Inside a camera's pan unit, wires leave a slip ring and must pass beneath a turning gear without touching it; the ring's shaft must also be kept from rotating. Heights are from the deck, positions from the pan axis. The shaft is 5 mm across with two flats 4.4 mm apart, and ends 8.3 mm up; the ring's turning housing begins at 11 mm. Round the shaft turns a bore of 11.4 mm. The gear's underside is at 7.6 mm and its tip radius is 12.8 mm. Three bosses, 5.6 mm high with pilots for 2.2 mm tapping screws, stand at (−8.5, 14), (8.5, 14) and (0, −16.5). The wires run toward +y, up to 5 mm high, and arrive with plugs already fitted. The only load is the ring's drag. One per robot, 100 a year.

Between boss tops and gear there are 2 mm. A 1.4 mm plate uses them and leaves 0.6 mm under the gear, while the wires pass beneath. The three screws lie outside the gear's tip circle, so their heads may stand higher than its underside.

A round fork, 10.4 mm across, rises from the plate into the turning bore with 0.5 mm all round. It ends at 10.6 mm, so it reaches 2.3 mm up the shaft's flats and stays 0.4 mm below the housing. The slot's top edges are chamfered by 0.4 mm, which leaves 1.9 mm of grip. Its slot is 4.7 mm wide, an easy fit on the flats.

The slot runs through the plate and out at one side. Wires with plugs on can then be laid in sideways, where a closed hole would have to pass the plugs.

The drag is slight, so printed ASA is enough. It is printed solid, flat on its plate with the fork upward, and needs no support.

The part in CadQuery (millimetres):

```python
"""Lead guard. A roof over the slip ring's leads, with the fork that holds its shaft. z = 0 is the plate's underside, 5.6 mm above the deck."""

import cadquery as cq

SLIP_SHAFT_D = 5
SLIP_SHAFT_AF = 4.4
GUARD_T = 1.4
GUARD_W = 12
FORK_D = 10.4
FORK_H = 3.6
GUARD_SCREWS = [(-8.5, 14), (8.5, 14), (0, -16.5)]
GUARD_BOSS_D = 6

(left, rear), (right, _), (_, front) = GUARD_SCREWS
tongue = (
    cq.Workplane("XY", origin=(0, front - GUARD_BOSS_D / 2, 0))
    .box(GUARD_W, rear - front + GUARD_BOSS_D / 2, GUARD_T, centered=(True, False, False))
    .edges("|Z and <Y")
    .chamfer(3)
)
plate = (
    cq.Workplane("XY")
    .moveTo(0, rear)
    .slot2D(right - left + GUARD_BOSS_D, GUARD_BOSS_D)
    .extrude(GUARD_T)
    .union(tongue)
    .pushPoints(GUARD_SCREWS)
    .circle(1.3)
    .cutBlind(GUARD_T)
)
fork = cq.Workplane("XY").circle(FORK_D / 2).extrude(GUARD_T + FORK_H).faces(">Z").edges().chamfer(0.4)
# open at the side, where the leads are laid in
opening = cq.Workplane("XY", origin=(-SLIP_SHAFT_D / 2 - 0.2, 0, 0)).box(
    GUARD_W, SLIP_SHAFT_AF + 0.3, GUARD_T + FORK_H, centered=(False, True, False)
)
guard = plate.union(fork).cut(opening).faces(">Z").edges("|X").chamfer(0.4)

result = guard
```
